We need the bar that closes the bottom of a combat robot's frame under each wheel window. Two a year.

Take the left end of its outer lower edge as datum, x along the bar. The edge is 310 mm long. At both ends the frame's outline turns inward by 39.6 degrees, and a bar of the same section carries on from there. Two 20 mm square cross tubes of steel stand on this bar, centred at x = 12 and 298.

The window lies on the outer face. Its lower M6 screws are at x = 50, 155 and 260, 14 mm above the lower edge. They are driven from outside, and nobody can hold a nut behind them.

A wheel is lowered past the inside, so stay within 27 mm of the outer face. An opponent may shove the bar inward at mid-length with 500 N. Indoor use.

The bar needs a ledge for the cross tubes and an upright face for the window, so I use steel angle, 25 x 25 x 3, in S235. It welds easily and only has to be sawn. The 25 mm ledge leaves 2 mm for the passing wheel.

Each end is mitred at 19.8 degrees, half the turn, so that equal sections meet edge to edge.

The three holes in the upright leg are 8 mm, for the pilots of M6 weld nuts on the inside; the screws then need no second spanner. They are spotted through the window's own holes after welding and then drilled, so they line up.

With 500 N midway between tubes 286 mm apart, bending is 500 x 286 / 4 = 36 N m. At the section weakened by the middle hole, about 430 mm³, that gives 84 MPa, well under the steel's 235.

The model, in CadQuery:

```python
"""Side ring."""

import math
import cadquery as cq

SIDE_X = 155
SIDE_Y = 425
END_X = 445
END_Y = 185
BOTTOM = 30  # lower edge of the walls
WINDOW_SCREWS_X, WINDOW_SCREWS_Z = (-105, 0, 105), (44, 263)
RING_W, RING_T = 25, 3  # angle round the bottom
NUT_HOLE = {6: 8, 8: 10.5, 10: 12.5}
SIDE_TURN = math.degrees(math.atan2(SIDE_Y - END_Y, END_X - SIDE_X))  # the outline turns by this beside a window


def angle_bar(width, wall, length, start=0, end=0, upright_holes=()):
    """Steel angle along x with its heel on the axis, mitred at start and end, with holes for M6 weld nuts or rods."""
    bar = (
        cq.Workplane("YZ")
        .polyline([(0, 0), (width, 0), (width, wall), (wall, wall), (wall, width), (0, width)])
        .close()
        .extrude(length)
    )
    mitred = (
        cq.Workplane("XY")
        .polyline([
            (0, 0),
            (length, 0),
            (length - width * math.tan(math.radians(end)), width),
            (width * math.tan(math.radians(start)), width),
        ])
        .close()
        .extrude(width)
    )
    holes = (
        cq.Workplane("XZ")
        .pushPoints([(x, WINDOW_SCREWS_Z[0] - BOTTOM) for x in upright_holes])
        .circle(NUT_HOLE[6] / 2)
        .extrude(width, both=True)
    )
    return bar.intersect(mitred).cut(holes)


SIDE_RING = dict(length=2 * SIDE_X, start=SIDE_TURN / 2, end=SIDE_TURN / 2, upright_holes=[SIDE_X + x for x in WINDOW_SCREWS_X])

result = angle_bar(RING_W, RING_T, **SIDE_RING)
```
